Design the yoke that joins the ends of three transformer limbs and closes their magnetic path. A core has one at the top and one at the bottom, so 800 a year.

Datum: the centre limb's axis, at the edge of the coil window. The limbs are 60 wide and 105 deep, at 0 and 144 mm to each side. The outer limbs end in 45° mitres and the centre limb in a 90° point. Their strips are 0.3 mm thick, laid in books of 3 mm. So that the joints can lap, the outer limbs' books are shifted alternately by 5 mm up and down; the centre limb's books stay in line, but their points lie alternately 5 mm to either side of its axis.

The flux is that of 2.4 V a turn at 60 Hz. Keep it at or below 1.5 T, with a stacking factor of 0.96. Steel clamps press the yoke from front and back. Core and coils are varnished and baked together.

The yoke carries the same flux as a limb, so it gets the same section, 60 × 105. That gives 2.4 / (4.44 × 60 × 0.00605) = 1.49 T. There is no spare for a bolt hole: a 9 mm hole would leave 51 of the 60 and push the flux density to 1.75 T. The clamps and the varnish hold the stack.

Grain-oriented steel works best along its grain, so each strip runs the yoke's full 348 and meets the outer limbs in 45° mitres. A notch 60 wide and 30 deep takes the centre limb's point. All cuts are straight, so a shear and a notching tool make them, without a blanking die.

The 35 books of 3 mm are shifted alternately by 5 to either side. Neighbouring joints therefore lie 10 apart, and flux crosses each gap through the books beside it.

CAD program (CadQuery, mm):

```python
"""Yoke. Mitred at both ends and notched for the centre limb.

Drawn as the lower yoke; the origin is in its middle, 30 below the edge of the coil window.
"""

import cadquery as cq

SIDES = (-1, 1)
BOOK_T = 3
JOINT_LAP = 10
LIMB_W = 60
STACK = 105
LIMB_PITCH = 144
CORE_W = 2 * LIMB_PITCH + LIMB_W


def books(hand):
    """The faces of every second book in the stack."""
    return [
        cq.Workplane("XZ").workplane(offset=y - STACK / 2)
        for y in range(BOOK_T * (hand > 0), STACK, 2 * BOOK_T)
    ]


x, h = CORE_W / 2, LIMB_W / 2
outline = [(-x, -h), (x, -h), (x - LIMB_W, h), (h, h), (0, 0), (-h, h), (LIMB_W - x, h)]

yoke = cq.Workplane("XZ")
for hand in SIDES:
    for plane in books(hand):
        book = plane.center(-hand * JOINT_LAP / 2, 0).polyline(outline).close().extrude(BOOK_T)
        yoke = yoke.union(book)

result = yoke
```
